Design the shaft that joins a wind turbine's rotor to its generator. Positions run forward from the rear face of the front bearing.

- Rear bearing 6204 (20 mm bore): -153 to -139 mm.
- Magnet core, 30 mm bore, 8 x 100 mm key, pushed on from behind: -135 to -25 mm.
- Front bearing 6206 (30 mm bore): 0 to 16 mm. Its inner ring's face is 40 mm across.
- Seal sleeve, 30 mm bore: 16 to 30 mm.
- Hub boss, 25 mm bore, 8 x 32 mm key: 30 to 66 mm.
- M20 x 1.5 nut, seated at 76.5 mm and 24 mm high. It clamps hub, sleeve and front bearing with 42 kN.
- An M8 stud, 12 mm long, enters the front end at 104 mm.
- Loads: 105 N m of torque when the generator brakes, and 140 N m of bending at the hub when the turbine swings.
- The magnet gap is 1 mm, so all seats must run true.
- Annual need: 1,500.

Every seat must share one axis, so the shaft is turned from C45 bar and its seats are ground between centres. Unground surfaces are zinc plated.

The largest diameter is a 38 mm collar between core and front bearing. From there the shaft steps down both ways, so the core goes on from behind and bearing and hub from the front. The collar also takes the nut's pull: 42 kN on a ring from 32 to 37.4 mm is 143 MPa. It stays below the inner ring's 40 mm, clear of the seal.

The nut's pull is hardest on the relief behind the M20 thread, 17.7 mm across: 42 kN / 246 mm² = 171 MPa. In the keyed 25 mm seat the swing gives 140 N m / 1,250 mm³ = 112 MPa, without counting the clamped boss's help. Braking puts 8.4 kN on the hub key.

Narrow reliefs at the shoulders let core and bearings seat fully. The front end is tapped M8, 15 mm deep.

The part in OpenSCAD (millimetres):

```openscad
// Shaft. Its z runs forward, and the rear face of the front bearing, the brief's zero, lies at z = 232.

$fn = 96;
eps = 0.01;

PRESS = 0.03;
BEARING_FIT = 0.016;
REAR_BEARING_FIT = 0.013;
SLIDE = 0.02;
DEBURR = 0.3;
EDGE_BREAK = 0.5;
LEAD_IN = 1;
FRONT_BEARING = [30, 62, 16];
REAR_BEARING = [20, 47, 14];
KEY_W = 8;
KEY_T = 7;
KEY_SINK = 4;
HUB_KEY_L = 32;
CORE_KEY_L = 100;
CORE_X = 97;
CORE_L = 110;
CORE_SEAT_D = 30;
REAR_BEARING_X = 79;
FRONT_BEARING_X = 232;
COLLAR_D = 38;
REAR_SHOULDER_D = 26;
HUB_SEAT_D = 25;
HUB_SEAT_X = 262;
HUB_THREAD = 20;
SHAFT_END_X = 336;
SHAFT_X = REAR_BEARING_X - LEAD_IN;
REAR_SHOULDER_X = REAR_BEARING_X + REAR_BEARING[2];
CORE_SEAT_X = CORE_X - 2;
COLLAR_X = CORE_X + CORE_L;
REAR_SEAT_D = REAR_BEARING[0] + REAR_BEARING_FIT;
FRONT_SEAT_D = FRONT_BEARING[0] + BEARING_FIT;
CORE_KEY_X = CORE_X + CORE_L / 2;
FRONT_SEAT_END_X = HUB_SEAT_X - 4;
THREAD_RELIEF = 2.3;
THREAD_RELIEF_W = 3;
SEAT_RELIEF = 0.6;
SEAT_RELIEF_W = 2;
REAR_CENTRE = 5.3;
NOSE_CENTRE = 10;
HUB_BOSS_L = 36;
HUB_BOSS_END_X = HUB_SEAT_X + HUB_BOSS_L;
HUB_THREAD_X = HUB_BOSS_END_X - 2;
HUB_KEY_X = (HUB_SEAT_X + HUB_THREAD_X - LEAD_IN) / 2;
KEYWAYS = [[CORE_SEAT_D, CORE_KEY_X, CORE_KEY_L], [HUB_SEAT_D, HUB_KEY_X, HUB_KEY_L]];
POST_THREAD = 8;
POST_HOLE = [POST_THREAD, 6.8, 15, 19];

// Root diameter, start and width of each.
SHAFT_GROOVES = [
    [REAR_BEARING[0] - SEAT_RELIEF, REAR_SHOULDER_X - SEAT_RELIEF_W, SEAT_RELIEF_W],  // rear bearing relief
    [CORE_SEAT_D - SEAT_RELIEF, COLLAR_X - SEAT_RELIEF_W, SEAT_RELIEF_W],             // core seat relief
    [FRONT_BEARING[0] - SEAT_RELIEF, FRONT_BEARING_X, SEAT_RELIEF_W],                 // front bearing relief
    [HUB_THREAD - THREAD_RELIEF, HUB_THREAD_X, THREAD_RELIEF_W],                      // hub thread relief
];

rear = REAR_SEAT_D / 2;
shoulder = REAR_SHOULDER_D / 2;
core = (CORE_SEAT_D + PRESS) / 2;
collar = COLLAR_D / 2;
front = FRONT_SEAT_D / 2;
hub = (HUB_SEAT_D - SLIDE) / 2;
nose = HUB_THREAD / 2;

module ring_section(bore, outside, start, length) {
    translate([bore / 2, start])
        square([(outside - bore) / 2, length]);
}

// The room of a blind tapped hole, from z = 0 downward.
module tapped_hole(thread, tap_drill, thread_depth, drill_depth) {
    rotate_extrude()
        polygon([
            [0, eps], [thread / 2, eps], [thread / 2, -thread_depth], [tap_drill / 2, -thread_depth],
            [tap_drill / 2, -drill_depth], [0, -drill_depth - 0.3 * tap_drill],
        ]);
}

// A 60 degree centre, from z = 0 upward.
module centre(mouth) {
    depth = mouth / 2 / tan(30);
    translate([0, 0, -eps])
        cylinder(h = depth + eps, r1 = (depth + eps) * tan(30), r2 = 0);
}

module keyway(seat, middle, length) {
    translate([seat / 2 - KEY_SINK, 0, middle])
        rotate([90, 0, 90])
            linear_extrude(height = KEY_T)
                hull()
                    for (side = [-1, 1])
                        translate([0, side * (length - KEY_W) / 2])
                            circle(d = KEY_W);
}

module shaft_section() {
    difference() {
        polygon([
            [0, SHAFT_X], [rear - LEAD_IN, SHAFT_X], [rear, SHAFT_X + LEAD_IN], [rear, REAR_SHOULDER_X],
            [shoulder, REAR_SHOULDER_X], [shoulder, CORE_SEAT_X], [core - EDGE_BREAK, CORE_SEAT_X], [core, CORE_X], [core, COLLAR_X],
            [collar - DEBURR, COLLAR_X], [collar, COLLAR_X + DEBURR], [collar, FRONT_BEARING_X - DEBURR], [collar - DEBURR, FRONT_BEARING_X],
            [front, FRONT_BEARING_X], [front, FRONT_SEAT_END_X - LEAD_IN], [front - DEBURR, FRONT_SEAT_END_X],
            [hub, HUB_SEAT_X - DEBURR], [hub, HUB_THREAD_X - LEAD_IN], [hub - LEAD_IN, HUB_THREAD_X],
            [nose, HUB_THREAD_X], [nose, SHAFT_END_X - LEAD_IN], [nose - LEAD_IN, SHAFT_END_X], [0, SHAFT_END_X],
        ]);
        for (groove = SHAFT_GROOVES)
            ring_section(groove[0], COLLAR_D, groove[1], groove[2]);
    }
}

module shaft() {
    difference() {
        rotate_extrude()
            shaft_section();
        for (key = KEYWAYS)
            keyway(key[0], key[1], key[2]);
        translate([0, 0, SHAFT_END_X])
            tapped_hole(POST_HOLE[0], POST_HOLE[1], POST_HOLE[2], POST_HOLE[3]);
        translate([0, 0, SHAFT_X])
            centre(REAR_CENTRE);
        translate([0, 0, SHAFT_END_X])
            mirror([0, 0, 1])
                centre(NOSE_CENTRE);
    }
}

shaft();
```
